- Fixed axle for the wire reel of a welding tractor, with a friction brake at its free end.
- Positions along the axis from the reel's middle, outward positive.
- Bracket face at −60, with an M16 tapped hole 24 mm deep.
- Plastic hub of 20.1 mm bore, from −28 to 33. It turns slowly between two friction washers, 30 mm outside and 2 mm thick.
- Outside the second washer: a steel brake washer, 35 to 38, which must not turn, its 20.3 mm bore closed on one side by a flat 8.2 mm from the axis; disc springs of 12.2 mm bore, 7.2 high; an M12 lock nut, 14.4 high.
- Springs press with 300 N; braking torque about 1.5 N m.
- Weight: 28 kg at the datum.
- Indoors, dusty. 300 a year.

The coil hangs on a cantilever: 275 N at 60 mm from the bracket. A 30 mm shoulder, drawn against the bracket by the M16 thread, takes that moment. Even if the joint slackened, the 13 mm thread relief would see only about 80 MPa. Free-cutting steel is enough, zinc plated against rust.

It is turned from bar on a centre. The 30 mm body runs out to −30, where it backs the first friction washer. A 19.9 mm journal then carries the hub and ends at 37.5, which is 0.5 mm short of the brake washer's outer face, so the springs press the washer and not a step. The M12 end runs to 61.

Two flats, 27 mm apart, take a spanner. A third, 8 mm from the axis, keys the brake washer, so the turning reel can't work the nut loose.

The part in CadQuery (millimetres):

```python
"""Reel spindle. z = 0 in the middle of the reel. Two flats take a spanner, a third keeps the brake washer from turning."""

import cadquery as cq

SIDES = (-1, 1)
BEAM_V = 56
REEL_V = -52
REEL_BRACKET_V = -48
BRAKE_WASHER_T = 3
SPINDLE_FLAT = 8
SPINDLE_AF = 27

HUB_REAR = -28
HUB_FRONT = 33
SPINDLE_ROOT = REEL_V - BEAM_V - REEL_BRACKET_V
BRAKE_Z = HUB_FRONT + 2 + BRAKE_WASHER_T
JOURNAL_END, SPINDLE_END = BRAKE_Z - 0.5, BRAKE_Z + 23

root, end = SPINDLE_ROOT, JOURNAL_END

# The half section through (radius, z), chamfers included
spindle = (
    cq.Workplane("XZ")
    .polyline([
        (0, root - 20),
        (8 - 1.3, root - 20), (8, root - 20 + 1.3),
        (8, root - 4), (6.5, root - 4), (6.5, root),
        (15 - 0.5, root), (15, root + 0.5),
        (15, HUB_REAR - 2 - 0.5), (15 - 0.5, HUB_REAR - 2),
        (9.95, HUB_REAR - 2),
        (9.95, end - 0.5), (9.95 - 0.5, end),
        (6, end),
        (6, SPINDLE_END - 1.2), (6 - 1.2, SPINDLE_END),
        (0, SPINDLE_END),
    ])
    .close()
    .revolve(360, (0, 0, 0), (0, 1, 0))
)

spanner_flats = (
    cq.Workplane("XY", origin=(0, 0, root + 8))
    .pushPoints([(s * (SPINDLE_AF / 2 + 5), 0) for s in SIDES])
    .rect(10, 32)
    .extrude(14)
)
washer_flat = (
    cq.Workplane("XY", origin=(SPINDLE_FLAT, 0, HUB_FRONT))
    .box(8, 32, end - HUB_FRONT, centered=(False, True, False))
)

result = spindle.cut(spanner_flats).cut(washer_flat)
```
